- Holds a small belt pulley still on the inner link of a wafer robot's arm, while the outer link turns 250° around it.
- Datum: elbow axis and the inner link's top face, z = 0.
- The elbow bearing's 19 mm outer ring stands 2 mm proud of the link and is the centre to work from. Its inner ring and a 10 mm shaft turn.
- Four M3 screws come up through the link on a 13.7 mm radius, at 45° and every 90°, and stand 4 mm proud.
- The pulley has a 12.17 mm neck, 4.4 mm long, which is glued in with retaining compound; its 18 teeth, of 2.5 mm pitch, begin at z = 6.9 mm. It has no lower flange. The belt's lower edge runs at z = 7.3 mm, and its back measures 15 mm across the pulley.
- The outer link's cover, from z = 3 to 5 mm, has a 35 mm hole.
- Torque on the pulley: at most 1.9 N m, from 25 N pushed sideways on the wafer pad.
- Wafers pass close by, so no particles. 120 a year.

The pulley must run true to the elbow, so the cap takes its centre from the bearing. A 19.02 mm bore fits over the outer ring, and the 12.2 mm bore for the pulley's neck is concentric with it. Retaining compound holds the neck there: at 1.9 N m its 3.7 mm of full contact carries 1900 / (π x 12.2 x 3.7 x 6.1) = 2.2 N/mm², a fraction of what it holds on aluminium. I turn the part from 6061 and anodise it, since its rim is open to the wafer's air.

The lower bore is 2.5 mm deep over a ring that stands 2 mm proud. The 0.5 mm left lets the cap lie flat on the link, and keeps the pulley's neck off the turning inner ring.

The body is 34 mm across, which leaves 0.5 mm all round in the cover's hole and 1.8 mm of metal outside the screw threads. These are blind, 5.5 mm deep in a 6.3 mm body, and are milled flat at the bottom, as a drill's point would leave only 0.05 mm of metal. At 1.9 N m each screw's share of the torque is 1.9 / (4 x 0.0137) = 35 N. The belt that brings it also pulls the pulley sideways, with 1.9 / 0.00716 = 265 N at the pitch radius, or 66 N a screw. Where the two line up a screw carries 101 N, or 20 N/mm² on its 5 mm² section, which is little for M3.

A bevelled boss on top, 16.5 mm across at its upper edge, ends 0.4 mm under the belt. It stands 0.7 mm beyond the belt's back and so serves as the missing flange.

CAD program (CadQuery, mm):

```python
"""Elbow cap. Centred on the upper bearing and screwed flat on the link, it carries the fixed pulley up into the outer link."""

import cadquery as cq

BEARINGS = {"698": (8, 19, 6, 11.5)}  # bore, outside, width, inner ring
RAISED = 0.5
BONDED = 0.02  # what the cap's lower bore has over the bearing's outer ring, on the diameter
CHAMFER = 0.3  # on turned corners
INNER_Z = 259
INNER_HEIGHT = 25
OUTER_Z = 289
INNER_TOP = INNER_Z + INNER_HEIGHT
PULLEY_UP = 1
FLANGED_FACE, GUIDE_FLANGE, BEAD = 6.8, 0.5, (0.8, 0.4)  # of the pulley at the belt's other end, which sets the belt's height: toothed width, guide flange, and the bead that holds it on
RING_GAP = 3.5  # between a joint's bearings
ELBOW = {"kind": "698", "up": 11.5}
ARM_BELT_UP = PULLEY_UP + BEAD[1] + GUIDE_FLANGE + FLANGED_FACE / 2
ELBOW_CAP_D = 34
ELBOW_CAP_SCREW_R = 13.7
ELBOW_CAP_TAPPED = 5.5
FIXED_NECK = 12.2
FIXED_FLANGE = (19, 16.5), 0.6  # a bevelled boss on the elbow cap is the fixed pulley's lower flange


def bearing_stack(joint):
    """Over the link's underside: the lower bearing, the spacers, the upper bearing, and the shaft's shoulder."""
    width = BEARINGS[joint["kind"]][2]
    return joint["up"], joint["up"] + width, joint["up"] + width + RING_GAP, joint["up"] + 2 * width + RING_GAP


ELBOW_CAP_TOP = OUTER_Z + ARM_BELT_UP - FLANGED_FACE / 2
FIXED_PULLEY_Z = INNER_Z + bearing_stack(ELBOW)[-1] + RAISED

bore_edge = 0.2
height = ELBOW_CAP_TOP - INNER_TOP
shoulder = height - FIXED_FLANGE[1]
seat_depth = FIXED_PULLEY_Z - INNER_TOP
outside_r = ELBOW_CAP_D / 2
seat_r = (BEARINGS[ELBOW["kind"]][1] + BONDED) / 2
neck_r = FIXED_NECK / 2
flange_low, flange_high = FIXED_FLANGE[0]

cap = (
    cq.Workplane("XZ")
    .polyline([
        # outside, from below
        (outside_r - CHAMFER, 0),
        (outside_r, CHAMFER),
        (outside_r, shoulder - CHAMFER),
        (outside_r - CHAMFER, shoulder),
        (flange_low / 2, shoulder),
        (flange_high / 2, height),
        # bores, from above
        (neck_r + bore_edge, height),
        (neck_r, height - bore_edge),
        (neck_r, seat_depth + bore_edge),
        (neck_r + bore_edge, seat_depth),
        (seat_r, seat_depth),
        (seat_r, bore_edge),
        (seat_r + bore_edge, 0),
    ])
    .close()
    .revolve(360, (0, 0, 0), (0, 1, 0))
)

screw_holes = (
    cq.Workplane("XY")
    .polarArray(ELBOW_CAP_SCREW_R, 45, 360, 4)
    .circle(3 / 2)
    .extrude(ELBOW_CAP_TAPPED)
)

result = cap.cut(screw_holes)
```
